The quartz door of our furnace hangs on a 10 mm steel rod that slides in the loader's head. A spring round the rod presses the door onto the tube. Design the piece that passes the spring's force to the rod and also stops the rod's travel.

The head has two upright cheeks with 130 mm between them. The rod runs through both, in bronze bushes of 14 mm outside diameter that are flush with the cheeks. The spring, 14 mm in diameter, bears on the far bush. It is 160 mm long when free and has 0.36 N/mm. At rest your part stops against the inside of the cheek nearer the tube. When the door seats, the rod is pushed back 4 mm, and the force should then be 16 N.

If the door sticks to the tube, the loader pulls on this stop with up to 120 N. The head's floor is 20 mm below the rod's axis. The rod is slid in last, and its position is set at assembly. Dry, warm air; 20 a year.

Because the rod's position is set at assembly, the stop has to clamp anywhere on a plain rod. A turned ring with one M4 set screw does that, in stainless 303 like other small turned parts that must stay clean without oil.

- **Length:** 10 mm. For 16 N the spring must be pressed by 16 / 0.36 = 44 mm, of which seating gives 4 mm. At rest it is therefore 160 − 40 = 120 mm long, and the ring fills the rest of the 130 mm.
- **Outside:** 22 mm. It reaches 4 mm past the bush all round, so a pull lands on the cheek and not only on the bush. It clears the floor by 9 mm, and its 6 mm wall takes a 6 mm set screw flush.
- **Bore:** reamed to 10 mm, so the ring sits square.

Tightened to 1 N·m, the screw presses with about 1 / (0.2 × 0.004) = 1,250 N. At a friction of 0.15 on two faces that holds 375 N, three times the worst pull.

The model, in CadQuery:

```python
"""Door collar."""

import cadquery as cq

LEAD_IN = 0.5  # chamfer on the two outer edges
DOOR_ROD_D = 10
DOOR_COLLAR_L = 10

collar = (
    cq.Workplane("XY")
    .circle(22 / 2)
    .extrude(DOOR_COLLAR_L)
    .edges("%CIRCLE")
    .chamfer(LEAD_IN)
    .faces(">Z")
    .workplane()
    .hole(DOOR_ROD_D)
)

# Tapped holes have the thread's diameter.
screw_hole = (
    cq.Workplane("XZ", origin=(0, DOOR_ROD_D / 2 + 6 + 1, DOOR_COLLAR_L / 2))
    .circle(4 / 2)
    .extrude(10)
)

result = collar.cut(screw_hole)
```
